Small toy aircraft hang from flat struts, and this bracket joins the two; the same piece also serves as a stubby wing. It stands on a 15 mm square block face with a central undercut groove (4.1 mm bore centred 2.2 mm deep, 3 mm mouth). From the middle of that face, the strut, 8 mm wide and 2.8 mm thick, has its near side 7.5 mm back and its end eye 7.5 mm up, where a quarter-turn fastener with a 4.2 mm shaft and a 5.7 × 2.8 mm bit clamps it to exactly 2 mm of material. The strut must not twist, a child may pull with 5 N, and 120,000 are wanted each year.

The bracket is an L: a 2 mm base on the block and a 2 mm upright at its rear edge, the thickness the fastener clamps. The upright is 15 mm tall and 11 mm wide, which also gives a usable wing surface.

A 4.3 mm eye crossed by a 7.2 × 3 mm slot lets the fastener's bit through. Two lips stand 2 mm out behind the upright and form a channel 8.2 mm wide. The 8 mm strut lies in it with 0.2 mm of play, so a single fastener is enough to keep it straight. Gussets stiffen the corner in front.

Below the base, a headed peg of 4.2 mm grips the groove by 0.1 mm. Its 2.8 mm square neck is the weakest section: an upward pull of 5 N in the strut, 8.9 mm off centre, gives 45 / 3.66 = 12 MPa, which PA6 carries easily.

At 120,000 a year a simple injection mould matters. The eye, channel and peg all release front to back, so two halves with a stepped parting do it without slides.

The part in CadQuery (millimetres):

```python
"""Strut adapter. A pegged base with a slotted upright; a strut lies in the channel behind it, which keeps it from turning."""

from math import radians, sqrt, tan
import cadquery as cq

GRID = 15
HALF = GRID / 2
EDGE = 0.3  # radius on outer edges
DRAFT = 0.5  # on deep walls, but not on grooves and pegs, which grip
SLOPE = tan(radians(DRAFT))
WALL = 1.5
GROOVE_D = 4.1
GROOVE_SINK = 2.2  # face to the groove's centre
GRIP = 0.1  # interference of the peg in its groove
PEG_D = GROOVE_D + GRIP
PEG_NECK = 2.8
PEG_HEIGHT = 2.6
LEAD_IN = 0.4
PLAY = 0.2  # between moulded faces that run or slip
EYE_D = 4.3
SLOT_W = 3
GIRDER_SLOT = 7.2
STRUT_W = 8
ADAPTER_T = 2
ADAPTER_CHANNEL = STRUT_W + PLAY
ADAPTER_W, ADAPTER_LIP = 11, 2
GUSSET = 5.6


def rail(plane):
    """A round head on a neck, cut flat at the peg's height."""
    r, neck = PEG_D / 2, PEG_NECK / 2
    shoulder = GROOVE_SINK - sqrt(r**2 - neck**2)
    flat = sqrt(r**2 - (PEG_HEIGHT - GROOVE_SINK) ** 2)
    return (
        cq.Workplane(plane)
        .moveTo(-neck, 0)
        .lineTo(neck, 0)
        .lineTo(neck, shoulder)
        .threePointArc((r, GROOVE_SINK), (flat, PEG_HEIGHT))
        .lineTo(-flat, PEG_HEIGHT)
        .threePointArc((-r, GROOVE_SINK), (-neck, shoulder))
        .close()
        .extrude(PEG_D, both=True)
    )


def peg():
    """The square-headed peg, on z = 0 and pointing up; it enters a groove either way round."""
    corners = (
        cq.Workplane("XY")
        .rect(PEG_D + EDGE, PEG_D + EDGE)
        .extrude(PEG_HEIGHT)
        .edges("|Z")
        .chamfer(LEAD_IN + EDGE)
    )
    return rail("YZ").intersect(rail("XZ")).intersect(corners)


back, front = -HALF, ADAPTER_T - HALF

part = (
    cq.Workplane("YZ")
    .polyline([(back, 0), (HALF, 0), (HALF, ADAPTER_T - 2 * GRID * SLOPE), (back, ADAPTER_T)])
    .close()
    .extrude(HALF, both=True)
    .edges("not <Y")
    .fillet(EDGE)
)

upright = cq.Workplane("XY", origin=(0, back, 0)).box(ADAPTER_W, ADAPTER_T, GRID, centered=(True, False, False))
part = part.union(upright)

for x in (ADAPTER_CHANNEL / 2, -ADAPTER_W / 2):
    lip = (
        cq.Workplane("YZ", origin=(x, 0, 0))
        .polyline([
            (back - ADAPTER_LIP, ADAPTER_T),
            (back, ADAPTER_T),
            (back, WALL),
            (front + GUSSET, WALL),
            (front, WALL + GUSSET),
            (front, GRID),
            (back - ADAPTER_LIP, GRID),
        ])
        .close()
        .extrude((ADAPTER_W - ADAPTER_CHANNEL) / 2)
    )
    part = part.union(lip)

eye = cq.Workplane("XZ", origin=(0, back, HALF))
part = part.cut(eye.circle(EYE_D / 2).extrude(-ADAPTER_T))
part = part.cut(eye.rect(SLOT_W, GIRDER_SLOT).extrude(-ADAPTER_T))

result = part.union(peg().rotate((0, 0, 0), (1, 0, 0), 180))
```
